A crank handle on a wooden wheel turns on a steel pin, and the pin needs a bearing in the wheel. Please design that bearing.

Datum: the wheel's top face. The wheel is 20 mm thick and will be bored to suit you, but a groove in its rim leaves only 7.5 mm of wood beyond the pin's axis. The pin is 5.93 mm in diameter. It comes up from below and has a head 8.5 mm across and 2 mm thick, which must run on your part and never stand out below the wheel. The handle's foot, 14 mm across, is fixed to the pin above and turns just over your part, with 0.4 mm of end play in all.

The hand pushes sideways with about 5 N, and 30 N at worst, 21 mm above the datum, at about 60 turns a minute. Nobody will oil it. Quantity: 3,000 a year.

Brass runs on a steel pin without oil at this speed, and C360 turns and reams quickly. The bore is 6 mm, 0.07 mm over the pin.

The length comes from the head. The bush reaches 17 mm into the wheel; with 0.4 mm of play and a 2 mm head, the lowest point is 19.4 mm down, still inside the 20 mm wheel. A long bush also keeps the edge load low: with 18 mm in all, the top edge carries 30 × (20 + 18) / 18 = 63 N at worst.

Outside it measures 8.9 mm, for a 9 mm hole with a film of glue. That leaves 3 mm of wood towards the groove. A flange 13 mm across and 1 mm thick sits on the wheel's face; the handle's foot runs on it and not on the wood. The lower end has a 0.5 mm chamfer so that it enters the glued hole easily.

The model, in FreeCAD:

```python
"""Handle bush."""

import FreeCAD as App
import Part
from FreeCAD import Vector

GLUE = 0.1
EDGE = 0.5  # broken edges and lead-ins
BUSH_BORE, BUSH_D, BUSH_L, BUSH_FLANGE_D, BUSH_FLANGE_T = 6, 9, 17, 13, 1

radius = (BUSH_D - GLUE) / 2
bottom = Vector(0, 0, -BUSH_L)

lead_in = Part.makeCone(radius - EDGE, radius, EDGE, bottom)
body = Part.makeCylinder(radius, BUSH_L - EDGE, Vector(0, 0, EDGE - BUSH_L))
flange = Part.makeCylinder(BUSH_FLANGE_D / 2, BUSH_FLANGE_T)
bore = Part.makeCylinder(BUSH_BORE / 2, BUSH_L + BUSH_FLANGE_T, bottom)

result = body.multiFuse([lead_in, flange]).cut(bore).removeSplitter()
Part.show(result)
```
